400,000 a year of a bearing that hangs a 2 mm steel axle below the board of a toy car.

From the axle's centre line, the mounting face is 6.5 mm up. It has a 2.4 mm hole and a keyway 1.2 x 3.9 mm, 1.3 mm deep, lying along the axle. A 2.2 mm tapping screw comes down through it and reaches 3.9 mm below the face. The keyed mounting can leave the bearing up to 4.2 degrees askew, and the axle must still turn freely. Knurl crests of 2.06 mm have to pass through during assembly.

Along the axle there is 5.2 mm between a wheel hub and a thrust collar, with about 0.4 mm of that wanted as end play. The axle turns at about 70 rpm, dry. If someone holds the wheel, the load on one bearing reaches about 8 N.

Skew decides the bore. It is 2.2 mm, but only the middle 2.4 mm is cylindrical; beyond that it opens like a bell. With 0.2 mm of play over 2.4 mm, the axle accepts 4.6 degrees, more than the mounting's 4.2.

The part is moulded in acetal, which runs dry on steel. The barrel is 4.8 mm long and 4.8 mm across, so 0.4 mm of end play remains in the 5.2 mm gap. At 4.2 degrees askew the barrel's corners span 5.14 mm, which leaves the axle 0.06 mm. A 4.6 mm branch rises to the mounting face. Two keys, 1.1 mm wide and 3.8 mm over both, stand 1.2 mm high with chamfered tips, and a gap between them lets the screw through.

The screw cuts its own thread in a 1.7 mm pilot, 4.5 mm deep. That leaves 0.6 mm below its tip and 0.9 mm of wall above the bearing. The mould parts through keys and bores, with three pins for the holes.

CAD program (CadQuery, mm):

```python
"""Axle sleeve. Three-way sleeve: the axle runs along y, the screw comes down into the branch, whose keys stand in the mounting face's keyway."""

import cadquery as cq

AXLE_D = 2
RUNNING_BORE, BEARING_L = AXLE_D + 0.2, 2.4  # bell-mouthed, so that a sleeve may stand 4.6 degrees askew
LEAD_IN = 0.3
SLEEVE_D, SLEEVE_L, BRANCH_D, BRANCH_L = 4.8, 4.8, 4.6, 6.5
PILOT_D, PILOT_L = 1.7, 4.5  # the tapping screw cuts its own thread here
SPACER_BORE = 2.4  # clears the 2.2 screw
KEY_W = 1.1
KEY_SPAN = 3.8
KEY_H = 1.2
KEY_R = 0.45


def key_outline(play=0):
    """The two keys either side of a sleeve screw, along the axle; with play, their keyway."""
    return cq.Sketch().rect(KEY_W + play, KEY_SPAN + play).vertices().fillet(KEY_R + play / 2).reset()


def keys(z):
    """The pair of keys on a face at that height, with lead-ins at their tips and the screw's way between them."""
    return (
        cq.Workplane("XY", origin=(0, 0, z))
        .placeSketch(key_outline())
        .extrude(KEY_H)
        .faces(">Z")
        .edges()
        .chamfer(LEAD_IN)
        .cut(cq.Workplane("XY", origin=(0, 0, z)).circle(SPACER_BORE / 2).extrude(KEY_H))
    )


r, pair = RUNNING_BORE / 2, keys(BRANCH_L)
bore = (
    cq.Workplane("XY")
    .polyline(
        [
            (0, -SLEEVE_L / 2),
            (r + LEAD_IN, -SLEEVE_L / 2),
            (r, -BEARING_L / 2),
            (r, BEARING_L / 2),
            (r + LEAD_IN, SLEEVE_L / 2),
            (0, SLEEVE_L / 2),
        ]
    )
    .close()
    .revolve(360, (0, 0, 0), (0, 1, 0))
)
sleeve = (
    cq.Workplane("XZ")
    .circle(SLEEVE_D / 2)
    .extrude(SLEEVE_L / 2, both=True)
    .union(cq.Workplane("XY").circle(BRANCH_D / 2).extrude(BRANCH_L))
    .faces(">Z")
    .workplane()
    .cskHole(PILOT_D, PILOT_D + 2 * LEAD_IN, 90, depth=PILOT_L)
    .union(pair)
    .cut(bore)
)

result = sleeve
```
